- The body of a driven robot wheel; 8 needed a year.
- Datum: axle axis and the wheel's middle plane.
- Runs on two flanged ball bearings, 10 x 22 x 6 mm, flange 25 x 1.5 mm. The supports that hold their inner rings stand 39 mm apart, centred.
- Tread: a rubber strip 38.1 mm wide that must finish at 101.6 mm diameter, 4.8 mm thick at its knobs. Eight M4 x 6 screws hold it, with heads seated at 48 mm radius, 11 mm each side of the middle, at 0°, 110°, 130° and 240°.
- Bevel gear: 68 mm outside, bore 28.06 mm, six M4 threads on a 38 mm circle. Its back must lie 8 mm from the middle plane. Its pinion dips in beside it, up to 36 mm from the axle.
- Loads: drive torque 9.1 N m; at worst 343 N on the wheel. Carpet, indoors, with knocks.

Tread and bearings must run true to each other, so rim and bore are turned; the mill then hollows both sides. 6061 is strong enough and cuts easily.

The rim is 92 mm outside, which puts the tread at 101.6 mm, and 84 mm inside. That 4 mm wall gives each M4 screw 4 mm of thread, and a 6 mm screw ends flush with the inside. It also clears gear and pinion.

The boss is 36 mm long: with two 1.5 mm flanges it fills the 39 mm between the supports. The bore runs straight through at 21.988 mm, a light press on both bearings. Outside, 28 mm centres the bevel gear.

A 6 mm web joins boss and rim. It lies off centre, from 2 to 8 mm, because its face is the gear's seat. The six screws pass through it and carry 9.1 / 0.019 / 6 = 80 N each. Six windows between them take out weight and leave spokes about 10 mm wide near the rim.

The model, in build123d:

```python
"""Wheel hub. The axle lies on the z axis, the bevel gear on +z."""

import math
from build123d import *

CLEAR = {3: 3.4, 4: 4.5, 5: 5.5, 6: 6.6}
EDGE = 0.3  # lead-in on shafts and bores
HEX = 12.7
COLUMN_BEARING = (15, 24, 5, 0, 0)  # 6802
SHAFT_BEARING = (6, 13, 5, 0, 0)  # 686
PINION_BEARING = (8, 24, 8, 0, 0)  # 628
WHEEL_BEARING = (10, 22, 6, 25, 1.5)  # F6900
HEX_BEARING = (HEX, 28.575, 7.95, 31.1, 1.6)  # FR8 with a hexagon bore
PRESS = 0.012
COLUMN_BORE, SHAFT_BORE, PINION_BORE, WHEEL_BORE, HEX_BORE = (size[1] - PRESS for size in (COLUMN_BEARING, SHAFT_BEARING, PINION_BEARING, WHEEL_BEARING, HEX_BEARING))


def polar(r, angle, about=(0, 0)):
    return about[0] + r * math.cos(math.radians(angle)), about[1] + r * math.sin(math.radians(angle))


def heading(a, b):
    return math.degrees(math.atan2(b[1] - a[1], b[0] - a[0]))


WHEEL_W = 38.1
RIM_D = 92
RIM_BORE = 84
WEB, WHEEL_BOSS_D, WHEEL_BOSS_W = (2, 8), 28, 36
WHEEL_WINDOW = (21, 4.5, 32.5, 7)  # inner centre and radius, outer centre and radius
BEVEL_BCD, SPOKES = 38, 6
TREAD_SEAT_R = 48
TREAD_SCREW_Y = 11
TREAD_SEAM = 120
TREAD_STATIONS = [TREAD_SEAM + a for a in (-120, -10, 10, 120)]  # a pair of screws at each end of the strip, and two pairs between


def around(circles):
    """The face that a taut band encloses, led anticlockwise round circles (x, y, r); it passes inside those with r < 0."""
    runs = []
    for (x0, y0, r0), (x1, y1, r1) in zip(circles, [*circles[1:], circles[0]]):
        normal = heading((x0, y0), (x1, y1)) - math.degrees(math.acos((r0 - r1) / math.dist((x0, y0), (x1, y1))))
        runs.append((polar(r0, normal, (x0, y0)), polar(r1, normal, (x1, y1)), normal))
    edges = []
    for (x, y, r), (_, arrive, before), (leave, end, after) in zip(circles, [runs[-1], *runs], runs):
        if math.dist(arrive, leave) > 1e-6:
            turn = (after - before) % 360 if r > 0 else -((before - after) % 360)
            edges.append(Edge.make_three_point_arc(arrive, polar(r, before + turn / 2, (x, y)), leave))
        edges.append(Edge.make_line(leave, end))
    return Face(Wire(edges))


def rounded(corners, radius=0):
    """A polygon through corners (x, y) or (x, y, r), each rounded with its own radius or the common one."""
    if sum(a[0] * b[1] - b[0] * a[1] for a, b in zip(corners, [*corners[1:], corners[0]])) < 0:
        corners = corners[::-1]
    circles = []
    for a, b, c in zip([corners[-1], *corners], corners, [*corners[1:], corners[0]]):
        turn = (heading(b, c) - heading(a, b) + 180) % 360 - 180
        r = math.copysign(b[2] if len(b) > 2 else radius, turn)
        circles.append((*polar(r / math.cos(math.radians(turn / 2)), heading(a, b) + turn / 2 + 90, b), r))
    return around(circles)


def skin(steps, way=1, edge=EDGE):
    """Points (r, z) along steps (diameter, length) from z = 0 up, with the standing corners chamfered. way: 1 outside, -1 in a bore."""
    points, z = [], 0
    for k, (d, length) in enumerate(steps):
        below, above = (way * (d - steps[i][0]) if 0 <= i < len(steps) else math.inf for i in (k - 1, k + 1))
        points += [(d / 2 - way * edge, z), (d / 2, z + edge)] if below > 3 * edge > 0 and length > 2 * edge else [(d / 2, z)]
        z += length
        points += [(d / 2, z - edge), (d / 2 - way * edge, z)] if above > 3 * edge > 0 and length > 2 * edge else [(d / 2, z)]
    return points


def section(steps, bore=None, edge=EDGE):
    """Half the section of a turned piece, in the XZ plane."""
    outside = skin(steps, 1, edge)
    inside = skin(bore, -1, edge) if bore else [(0, 0), (0, outside[-1][1])]
    return Plane.XZ * rounded(outside + inside[::-1])


def holes(points, d):
    return [Pos(*p[:2]) * Face(Wire.make_circle(d / 2)) for p in points]


def at(z, shape):
    """Faces lifted to the height z."""
    return Sketch([Pos(0, 0, z) * f for s in (shape if isinstance(shape, list) else [shape]) for f in s.faces()])


def mouths(piece, z, *diameters):
    """The rims of the round faces of these diameters at the height z."""
    return [e for e in piece.edges().filter_by(GeomType.CIRCLE) if abs(e.arc_center.Z - z) < 1e-6 and any(abs(2 * e.radius - d) < 1e-6 for d in diameters)]


BEVEL_SCREWS = [polar(BEVEL_BCD / 2, 360 * (k + 0.5) / SPOKES) for k in range(SPOKES)]
TREAD_SCREWS = [Rot(0, 0, a) * Location((TREAD_SEAT_R, 0, j * TREAD_SCREW_Y), (0, 90, 0)) for a in TREAD_STATIONS for j in (1, -1)]

inner, small, outer, large = WHEEL_WINDOW
window = around([(inner, 0, small), (outer, -5, large), (outer, 5, large)])
with BuildPart() as hub:
    revolve(Pos(0, 0, -WHEEL_W / 2) * section([(RIM_D, WHEEL_W)], [(RIM_BORE, WHEEL_W)], 0), Axis.Z)
    extrude(at(WEB[0], holes([(0, 0)], RIM_BORE + 1)), WEB[1] - WEB[0])
    Cylinder(WHEEL_BOSS_D / 2, WHEEL_BOSS_W)
    Cylinder(WHEEL_BORE / 2, WHEEL_W, mode=Mode.SUBTRACT)
    extrude(at(WEB[0], [Rot(0, 0, 360 * k / SPOKES) * window for k in range(SPOKES)] + holes(BEVEL_SCREWS, CLEAR[4])), WEB[1] - WEB[0], mode=Mode.SUBTRACT)
    with Locations(*TREAD_SCREWS):
        Cylinder(2, 16, mode=Mode.SUBTRACT)
    chamfer([rim for j in (1, -1) for rim in mouths(hub, j * WHEEL_BOSS_W / 2, WHEEL_BORE, WHEEL_BOSS_D)], EDGE)

result = hub.part
```
